- Carries the ball bearing of a belt idler above a drive deck.
- Datum: the deck's top face and the idler's axis.
- Bearing: 608 (8 × 22 × 7 mm), its middle 19 mm above the deck. Only the inner ring may be clamped; outer ring and idler must turn freely.
- The idler's lower rim is 12 mm above the deck, with a 21.9 mm bore.
- An M5 screw comes down the axis through a washer on the bearing, passes the 6 mm deck by a 5.5 mm hole, and ends in a pillar 16 mm across.
- Belt pull: about 160 N sideways at the bearing.
- Dry and enclosed; turns whenever the tester stirs.
- The yearly quantity is 2,000.

One long M5 screw can clamp bearing, stud, deck and pillar together, so the stud is a stepped sleeve with a 5.2 mm bore. It is turned from 303 stainless bar.

The foot is 16 mm across, like the pillar beneath the deck, and gives the sideways pull a broad seat. It ends 10.5 mm up, 1.5 mm below the idler. An 11 mm neck follows to 15.5 mm, where its shoulder meets only the bearing's inner ring.

The journal is 7.99 mm, an easy fit in the 8 mm bearing. It stops 0.2 mm below the bearing's top, so the washer presses on the ring and not on the stud. At the journal's root, 160 N at 3.5 mm gives 14 MPa. The foot's end is faced in a second chucking, since the stud stands on it.

The part in CadQuery (millimetres):

```python
"""Idler stud, upright on the idler's axis. The deck's top face, on which it stands, is at z = 108."""

import cadquery as cq

EDGE = 0.5  # chamfer on the foot's two rims
BELT_W = 9
BELT_Z = 122.5
DECK_Z = 102
DECK_T = 6
DECK_TOP = DECK_Z + DECK_T
PILLAR_D = 16
IDLER_BEARING = (8, 22, 7)
IDLER_Z = BELT_Z + BELT_W / 2

IDLER_SEAT_Z = IDLER_Z - IDLER_BEARING[2] / 2
IDLER_TOP = IDLER_SEAT_Z + IDLER_BEARING[2]

journal, top = IDLER_BEARING[0] - 0.01, IDLER_TOP - 0.2
stud = (
    cq.Workplane("XY", origin=(0, 0, DECK_TOP))
    .circle(PILLAR_D / 2)
    .extrude(IDLER_SEAT_Z - 5 - DECK_TOP)
    .edges("%CIRCLE")
    .chamfer(EDGE)
    .faces(">Z")
    .workplane()
    .circle(11 / 2)
    .extrude(5)
    .faces(">Z")
    .workplane()
    .circle(journal / 2)
    .extrude(top - IDLER_SEAT_Z)
    .faces(">Z")
    .edges()
    .chamfer(0.3)
    .faces(">Z")
    .workplane()
    .hole(5.2)
)

result = stud
```
